Wanted: the tray that closes a small servo from below, over its circuit board. z runs up from the servo's underside, x from the middle toward the lead.

- Meets the body at z = 7.2, where that is 28.0 x 13.1 mm. Three tongues of the body, 0.5 mm thick and 0.7 deep, come down on the wall's inner half: 6 mm long at the middle of both long sides, 3 mm at the −x end.
- Four 1.4 x 22 mm screws at (±12.5, ±5) clamp it; heads 2.7 mm across, 1.15 high, seated at z = 1.2 and not standing out.
- Board 25.2 x 10.6 mm, underside at z = 2.4, notched to radius 2.1 round the screws. It hangs from the motor and must not be clamped, but must be caught in a crash.
- Parts below the board need 1.3 mm, and 1.5 mm over a 3.5 mm square at (6.45, −2.2).
- The lead, three 1.2 mm cores side by side, lies across the rim at the +x end, in a notch of the body 1 mm high and 3.6 mm wide.
- 100,000 a year.

The cover has to close on the body without clamping the board. It is a PBT-GF30 moulding with 1 mm walls, a 0.7 mm floor and 0.5° of draft, so it lifts straight out of its mould.

Under the board 1.7 mm is free, and a relief 0.2 mm deep makes it 1.9 mm under the tallest part. Corner steps end at z = 2.1, 0.3 mm below the board: a board slightly too thick doesn't hold the case open. In a crash they catch it before its parts strike the floor: these have 0.4 mm to spare, and keep 0.1 mm free when the board lands. Over a 1 mm floor they would have only 0.1 mm to spare, and strike it 0.2 mm before the board reached the steps. So the floor is 0.7 mm thick, and 0.5 mm at the relief.

The screw heads sit in open corner recesses 1.2 mm deep, and the screws pass up through posts of 1.8 mm radius. Slots with 0.05 mm of play round the tongues centre the cover. The lead's end has no slot, so the rim there presses on the lead at full width.

CAD program (FreeCAD, mm):

```python
"""Bottom cover."""

from math import radians, tan
import FreeCAD as App
import Part
from FreeCAD import Vector

LENGTH, WIDTH, CORNER_R, EDGE_R = 28.2, 13.3, 0.6, 0.3  # at the upper seam, where the case is widest
WALL, FLOOR, DRAFT = 1.0, 0.7, 0.5  # the floor lies low enough for the corner steps to catch the board before its parts strike
LOWER_SEAM, UPPER_SEAM = 7.2, 18.6
LIP_PLAY = 0.05
INNER_R = 0.3
LAP_T, LAP_H, LAP_LONG, LAP_SHORT = 0.5, 0.7, 6, 3  # the laps that centre the bottom cover
DECK_UNDER = UPPER_SEAM - WALL
MOTOR_RAISE = 0.6
MOTOR_FACE = DECK_UNDER + MOTOR_RAISE
SCREW_X, SCREW_Y = 12.5, 5
CLEAR_D = 1.5
POST_R = 1.8
RECESS_R, RECESS_H = 1.5, 1.2
MOTOR_L = 15
BOARD_T = 0.8
BOARD_PLAY = 0.3
BOARD_TOP = MOTOR_FACE - MOTOR_L
REGULATOR_AT, REGULATOR_ROOM, REGULATOR_RELIEF = (6.45, -2.2), 4, 0.2  # the tallest part under the board
SCREWS = [(sx * SCREW_X, sy * SCREW_Y) for sx in (1, -1) for sy in (1, -1)]
UP = Vector(0, 0, 1)


def lean(z):
    """How far the draft has drawn the case's skin in at height z."""
    return abs(z - UPPER_SEAM) * tan(radians(DRAFT))


def edges_at(shape, z):
    return [e for e in shape.Edges if abs(e.BoundBox.ZMin - z) < 1e-3 and abs(e.BoundBox.ZMax - z) < 1e-3]


def rounded_rectangle(length, width, radius, z, at=(0, 0)):
    x, y = length / 2 - radius, width / 2 - radius
    arcs = [
        Part.makeCircle(radius, Vector(at[0] + sx * x, at[1] + sy * y, z), UP, start, start + 90)
        for sx, sy, start in ((1, 1, 0), (-1, 1, 90), (-1, -1, 180), (1, -1, 270))
    ]
    edges = []
    for arc, following in zip(arcs, arcs[1:] + arcs[:1]):
        edges += [arc, Part.makeLine(arc.Vertexes[-1].Point, following.Vertexes[0].Point)]
    return Part.Wire(edges)


def skin_outline(z):
    return rounded_rectangle(LENGTH - 2 * lean(z), WIDTH - 2 * lean(z), CORNER_R - lean(z), z)


def room_outline(z):
    x, y = LENGTH / 2 - lean(z) - WALL, WIDTH / 2 - lean(z) - WALL
    return Part.makePolygon([Vector(x, y, z), Vector(-x, y, z), Vector(-x, -y, z), Vector(x, -y, z), Vector(x, y, z)])


def make_room():
    """The inside of the case, with a screw post in each corner."""
    room = Part.makeLoft([room_outline(FLOOR), room_outline(LOWER_SEAM)], True, True)
    foot_r = POST_R + lean(FLOOR) - lean(LOWER_SEAM)
    posts = []
    for y in (SCREW_Y, -SCREW_Y):
        post = Part.makeCone(foot_r, POST_R, LOWER_SEAM - FLOOR, Vector(SCREW_X, y, FLOOR))
        posts += [post, post.rotated(Vector(0, 0, 0), UP, 180)]
    return room.cut(posts)


def make_laps(play=0.0):
    """Three laps on the inner half of the wall at the lower seam; the lead's end has none."""
    x, y = (size / 2 - lean(LOWER_SEAM) - WALL + LAP_T / 2 for size in (LENGTH, WIDTH))
    height = LAP_H + 2 * play
    laps = []
    for cx, cy, length, width in ((0, y, LAP_LONG, LAP_T), (0, -y, LAP_LONG, LAP_T), (-x, 0, LAP_T, LAP_SHORT)):
        length, width = length + 2 * play, width + 2 * play
        laps.append(Part.makeBox(length, width, height, Vector(cx - length / 2, cy - width / 2, LOWER_SEAM - height)))
    return laps


cover = Part.makeLoft([skin_outline(0), skin_outline(LOWER_SEAM)], True, True)
cover = cover.makeFillet(EDGE_R, edges_at(cover, 0))
cover = cover.cut(make_room())
cover = cover.makeFillet(INNER_R, edges_at(cover, FLOOR))

# A relief under the board's regulator
inset = REGULATOR_RELIEF * tan(radians(30))
relief_size = REGULATOR_ROOM - 2 * inset
relief = Part.makeLoft([
    rounded_rectangle(relief_size, relief_size, WALL / 2 - inset, FLOOR - REGULATOR_RELIEF, REGULATOR_AT),
    rounded_rectangle(REGULATOR_ROOM, REGULATOR_ROOM, WALL / 2, FLOOR, REGULATOR_AT),
], True, True)
cover = cover.cut(relief)

# Steps over the screw recesses stand 0.3 mm clear of the board's corners, to catch it in a crash and never clamp it to the motor
step_h = BOARD_TOP - BOARD_T - BOARD_PLAY - FLOOR
bounds = Part.makeBox(LENGTH - 2 * WALL, WIDTH - 2 * WALL, step_h, Vector(WALL - LENGTH / 2, WALL - WIDTH / 2, FLOOR))
steps = [Part.makeCylinder(RECESS_R + WALL, step_h, Vector(x, y, FLOOR)).common(bounds) for x, y in SCREWS]
cover = cover.fuse(steps).removeSplitter()
cover = cover.cut(make_laps(LIP_PLAY))

# Corner recesses for the screw heads
recesses = []
for sx in (1, -1):
    for sy in (1, -1):
        at = (sx * (SCREW_X + RECESS_R), sy * (SCREW_Y + RECESS_R))
        outline = rounded_rectangle(4 * RECESS_R, 4 * RECESS_R, RECESS_R, 0, at)
        recesses.append(Part.Face(outline).extrude(Vector(0, 0, RECESS_H)))
cover = cover.cut(recesses)
top_r = CLEAR_D / 2 + lean(RECESS_H) - lean(LOWER_SEAM)
cover = cover.cut([Part.makeCone(CLEAR_D / 2, top_r, LOWER_SEAM - RECESS_H, Vector(x, y, RECESS_H)) for x, y in SCREWS])

result = cover
Part.show(result)
```
